We need the housing that joins the two end castings of a small servo motor, 33 mm apart and 25 mm square, and leads about 13 W from the winding to the front one; 10,000 a year. Measured from the centre of its front face, with y up, it takes a 22.77 mm spigot 2.1 mm deep in front and a 23.37 mm spigot 2.4 mm deep at the rear, each with an O-ring, and a glued core 23.37 mm across whose front must stop at 5.2 mm and which passes on 0.286 N m. The core's end insulation is 22.7 mm across, a 1 mm board behind it sends a 10 mm wide tab out through the top at 28.9 to 29.9 mm, give or take 0.5 mm, and two M2 tie screws run the full length on a 28 mm circle at 135° and 315°. Before the rear casting goes on, potting resin is poured round a mandrel and fills the tab's opening flush with the rear bore.

Heat and a constant outline point to aluminium, so I cut the frame from a hollow 6063 extrusion and machine the inside. The bore is 22.8 mm in front and 23.4 mm from 5.2 mm onward. The step between them stops the core, and the smaller bore still clears the insulation. Cutting both bores in one pass keeps core and castings on one axis. Chamfers of 0.3 mm let the O-rings in.

The wall is only 0.8 mm at the middle of each flat, but the corners are solid enough for the tie screws: their 2.3 mm holes leave 1.15 mm to the bore. Nothing runs through the other two corners, so I cut them off by 5.7 mm, which saves about 3 g.

The board enters from the rear, so its slot is open there. It is 10.2 mm wide, which also lets the tab key the core, and starts at 27.3 mm, clear of the board's tolerance. It also breaks the bore where the rear O-ring bears, so that seal depends on the resin closing the slot flush with the bore and carrying the 0.3 mm chamfer across it at the rear face.

CAD program (CadQuery, mm):

```python
"""Stator frame."""

import cadquery as cq

side, corner_r = 25, 1
half = side / 2
flange_t = 5
stator_len = 33
stator_at = flange_t
tie_angles = (135, 315)
bolt_circle = 28
lead_in = 0.3
front_bore, frame_bore = 22.8, 23.4  # bored in one pass, they centre both castings and the core, which stops on their step
tie_clear = 2.3
stator_chamfer, chamfer_r = 5.7, 0.8
sheets = 60
sheet_t = 0.35
stack_len, stack_at = sheets * sheet_t, 10.2
insulator_h = 2.7
ring_board_at = stack_at + stack_len + insulator_h
tab_w = 10
tab_slot_w, tab_slot_at, tab_slot_r = tab_w + 0.2, ring_board_at - 1.6, 1.1  # the tab keys the core in the frame


def opposite(points):
    return [(-x, -y) for x, y in points]


def stator_outline():
    """The two corners without tie screws are cut off."""
    points = [(half, half - stator_chamfer), (half - stator_chamfer, half), (-half, half)]
    return (
        cq.Sketch()
        .polygon([*points, *opposite(points), points[0]])
        .vertices(">(1,-1,0) or <(1,-1,0)")
        .fillet(corner_r)
        .reset()
        .vertices(">(1,1,0) or <(1,1,0)")
        .fillet(chamfer_r)
        .reset()
    )


def tab_slot():
    """The winding board's tab enters the frame from the rear through this slot."""
    return (
        cq.Workplane("XZ")
        .center(0, tab_slot_at - stator_at + stator_len / 2)
        .rect(tab_slot_w, stator_len)
        .extrude(-half)
        .edges("|Y")
        .fillet(tab_slot_r)
    )


# Painted aluminium, which leads the winding's heat to the flange
r, front_r, step = frame_bore / 2, front_bore / 2, stack_at - stator_at
bore = (
    cq.Workplane("XZ")
    .polyline([
        (0, 0), (front_r + lead_in, 0), (front_r, lead_in), (front_r, step),
        (r, step), (r, stator_len - lead_in), (r + lead_in, stator_len), (0, stator_len),
    ])
    .close()
    .revolve(360, (0, 0), (0, 1))
)
tie_holes = (
    cq.Workplane("XY")
    .polarArray(bolt_circle / 2, tie_angles[0], 360, len(tie_angles))
    .circle(tie_clear / 2)
    .extrude(stator_len)
)
frame = (
    cq.Workplane("XY")
    .placeSketch(stator_outline())
    .extrude(stator_len)
    .cut(bore)
    .cut(tab_slot())
    .cut(tie_holes)
)

result = frame
```
